The far end of a 5 mm cross shaft in a laser engraver's belt drive runs in an F625ZZ bearing, 16 mm across and 5 mm wide with an 18 x 1 mm flange, and this piece holds that bearing beside the pulley. Taking the shaft's axis and the belt's middle as datum, the pulley's hub ends at 11.5 mm, a supporting web lies 28 mm behind the axis, its belt window also ends at 11.5 mm, and two M4 screws come through the web at 26.5 mm, 8 mm below and 20 mm above the axis. The belt loads the bearing with about 50 N toward the web at up to 440 rpm; yearly need 1,500.

The belt pulls straight toward the web, so a flat leg standing on the web takes the load in its own plane. An angle of 2 mm DC01 does this, laser-cut with one bend.

The bearing leg stands from 13 to 15 mm. The bearing's flange fits between it and the pulley's hub, with 0.5 mm to spare, and stops the bearing from passing through. The foot turns away from the pulley, clear of the belt's window, to reach both M4 screws.

A laser-cut hole is not accurate enough for a press fit, so the seat is reamed to 15.985 mm, 0.015 mm under the bearing. It grips over the sheet's 2 mm; 50 N on 2 x 16 mm² is under 2 MPa. The seat is masked when the bracket is zinc plated, as plating would tighten the fit.

The model, in CadQuery:

```python
"""Bearing bracket. Carries the cross shaft's far end.
Drawn where it stands in the machine, x along the shaft, y to the rear, z up: the belt's middle is at x = 66, the shaft's axis at y = 42, z = 104."""

import cadquery as cq

CLEAR = {3: 3.4, 4: 4.5}  # clearance holes
PLATE = 2  # sheet of the stage's brackets
FRAME_Y = (72, 395)
SIDE_X = (92.5, 485.5)
SIDE_PORTS = (96, 124)
SHAFT_Y = 42
SHAFT_Z = 104
Y_BEARING_X = 79


def shaft_bracket(x, toward, hold_x, front, half):
    """An angle on the front member's web, held by a side member's screws."""
    web = FRAME_Y[0] - PLATE
    bottom, top = SHAFT_Z - half, SIDE_PORTS[1] + 7
    middle = (bottom + top) / 2
    end = hold_x + toward * 11
    inner_x, inner_y = x + toward * PLATE, web - PLATE
    screws = (
        cq.Workplane("XZ", origin=(0, web, 0))
        .pushPoints([(hold_x, z) for z in SIDE_PORTS])
        .circle(CLEAR[4] / 2)
        .extrude(PLATE)
    )
    return (
        cq.Workplane("XY", origin=(0, 0, bottom))
        .polyline([(end, web), (x, web), (x, front), (inner_x, front), (inner_x, inner_y), (end, inner_y)])
        .close()
        .extrude(top - bottom)
        .edges(cq.selectors.NearestToPointSelector((inner_x, inner_y, middle)))
        .fillet(PLATE)
        .edges(cq.selectors.NearestToPointSelector((x, web, middle)))
        .fillet(2 * PLATE)
        .cut(screws)
    )


BEARING_SEAT = 15.985

seat = (
    cq.Workplane("YZ", origin=(Y_BEARING_X, 0, 0))
    .center(SHAFT_Y, SHAFT_Z)
    .circle(BEARING_SEAT / 2)
    .extrude(PLATE)
)
bracket = shaft_bracket(Y_BEARING_X, 1, SIDE_X[0], SHAFT_Y - 14, 15).cut(seat)

result = bracket
```
